A brushless drone motor has 14 magnets spinning round its stator. This ring holds them from outside and closes their magnetic circuit.

Heights are from the motor's foot. The magnets are 25.36 mm across their outer faces, each 21° wide and 6 mm high, from z 5.5 to 11.5, and weigh 0.29 g. They are bonded in. Their inner faces lie on 22.4 mm, where the field in the gap is about 1.2 T. Above, the ring is bonded over a 25.36 mm spigot on the bell and stops against the bell's face at z 12.5. Below, a fixed flange 25 mm across ends at z 3.4, and mustn't touch.

It turns at 26,000 rpm, outdoors. Every gram here slows the motor's response. 8,000 a year.

The ring has to be magnetic, so it is mild steel, turned from tube in one chucking so that bore and outside run true. Bare, it would rust outdoors, so it is painted. The bore is masked, as paint would fill the gap for the adhesive, which is spread over all of it instead.

Flux sets the wall. Half of one magnet's flux turns each way: 1.2 T x 2.05 mm x 6 mm. Through a 1.25 mm wall that is about 2 T if it stays within the magnets' height, and 1.3 T if it spreads over the ring's full 8.8 mm. The truth lies between, near where this steel saturates, so a thinner wall would lose torque and a thicker one would mostly add mass.

Strength is no issue. Each magnet pulls outward with some 26 N at full speed, which with the ring's own spin makes about 15 MPa.

The bore is 25.4 mm, which leaves 0.02 mm all round for adhesive. The lower end stops at z 3.7, 0.3 mm above the flange. A 0.3 mm chamfer at the top of the bore leads it onto the spigot.

CAD program (OpenSCAD, mm):

```openscad
// Flux ring.

$fn = 96;

MOTOR_D = 27.9;
RING_ID = 25.4;  // the wall carries the magnets' flux, at between 1.3 and 2 T
RING_Z = 3.7;
RING_TOP = 12.5;
EDGE = 0.3;

// A profile of (radius, z) to revolve about z.
module turned(points) {
    rotate_extrude()
        polygon(points);
}

turned([
    [RING_ID / 2, RING_Z],
    [MOTOR_D / 2 - EDGE, RING_Z],
    [MOTOR_D / 2, RING_Z + EDGE],
    [MOTOR_D / 2, RING_TOP],
    [RING_ID / 2 + EDGE, RING_TOP],
    [RING_ID / 2, RING_TOP - EDGE]
]);
```
